The last gear of a robot's wheel drive sits on the wheel axle and turns it. Heights are from the gearbox floor.

- **Axle:** steel, 4.6 mm across and knurled, ending at 10.7 mm. A bearing bush round it stands 0.5 mm above the floor, and your gear has to keep that bush from creeping out.
- **Driving pinion:** PA6, 12 teeth of module 0.8, 20°, shifted +0.3, at 19.2 mm from the axle. It spans 0.8 to 6.8 mm.
- **Beside it:** the wheel on the same shaft as that pinion is 26.9 mm across and turns between 6.8 and 11.2 mm.
- **Above:** a boss on the cover comes down to 11.4 mm.

The axle turns at 82 rpm with 0.15 N·m, and 0.5 N·m at peak. Grip on the axle matters as much as the teeth. Annual need: 600,000, two per robot.

A centre distance of 19.2 mm at module 0.8 gives 48 teeth in the pair, so this gear has 36, shifted -0.3. At peak the teeth carry 0.5 N·m/14.4 mm = 35 N. Over a face of 4.4 mm, with a form factor of 0.33, that is 30 MPa, acceptable for acetal in short bursts. Acetal also runs well against the PA6 pinion.

Torque has to pass through a press fit, so the hub is as long as the box allows: 10.4 mm, from 0.8 to 11.2 mm. Its bore is 4.52 mm on the 4.6 mm knurled axle. The lower face stands 0.3 mm from the bush and keeps it in.

The neighbouring wheel passes 5.8 mm from the axle's centre. A hub of 9 mm clears it by 1.3 mm.

The gear is injection moulded, with its toothed part cored from below to a 2 mm web and a 1.4 mm rim, to avoid sinks that would spoil the teeth.

The part in FreeCAD (millimetres):

```python
"""Axle gear. Its lower face is z = 0, which lies 0.8 mm above the gearbox floor."""

import math
import FreeCAD as App
import Part
from FreeCAD import Vector

DRAFT = 0.6
BOX_H = 12
GEAR_GAP = 0.8
GEAR_W = 4.4
GEAR_SHIFT = 0.3
BACKLASH = 0.15
GEAR_L = BOX_H - 2 * GEAR_GAP
WHEEL_STAGES = [(0.5, 12, 32), (0.6, 14, 34), (0.7, 12, 37), (0.8, 12, 36)]  # module, pinion, wheel: 60 to 1
AXLE_TIP_D = 4.6


def polar(r, angle):
    return Vector(r * math.cos(math.radians(angle)), r * math.sin(math.radians(angle)), 0)


def teeth(module, count, shift):
    """Involute teeth of 20 degrees; the first points along +x."""
    angle, pitch_r = math.radians(20), module * count / 2
    base, root, tip = pitch_r * math.cos(angle), pitch_r - module * (1.25 - shift), pitch_r + module * (1 + shift)

    def half(r):
        roll = math.acos(min(base / r, 1))
        return math.degrees((math.pi / 2 + 2 * shift * math.tan(angle) - BACKLASH / 2) / count + math.tan(angle) - angle - math.tan(roll) + roll)

    radii, edges = (root, (max(base, root) + tip) / 2, tip), []
    for k in range(count):
        middle = 360 * k / count
        rise, fall = ([polar(r, middle + way * half(r)) for r in radii] for way in (-1, 1))
        edges += [Part.Arc(*rise).toShape(), Part.makeLine(rise[2], fall[2]), Part.Arc(*fall[::-1]).toShape(),
                  Part.makeLine(fall[0], polar(root, middle + 360 / count - half(root)))]
    return Part.Face(Part.Wire(edges))


def bore(d, z0, z1, lead=0.3):
    """A hole from z0 up to z1 with a lead-in chamfer at its mouth."""
    mouth = Part.makeCone(d / 2 + lead, d / 2, lead, Vector(0, 0, z0))
    return mouth.fuse(Part.makeCylinder(d / 2, z1 - z0 - lead, Vector(0, 0, z0 + lead)))


def toothed_wheel(stage, hub_d):
    """A gear from z = 0, cored out between hub and rim."""
    module, _, count = stage
    wheel = teeth(module, count, -GEAR_SHIFT).extrude(Vector(0, 0, GEAR_W))
    core = Part.makeCylinder((module * (count - 3.1) - 2.8) / 2, GEAR_W - 2)
    return wheel.cut(core.cut(Part.makeCylinder(hub_d / 2, GEAR_W - 2)))


hub_h = GEAR_L - GEAR_W
hub = Part.makeCone(9 / 2, 9 / 2 - hub_h * math.tan(math.radians(DRAFT)), hub_h, Vector(0, 0, GEAR_W))
gear = toothed_wheel(WHEEL_STAGES[-1], 9).fuse(hub).removeSplitter()
gear = gear.cut(bore(AXLE_TIP_D - 0.08, 0, GEAR_L))

result = gear
Part.show(result)
```
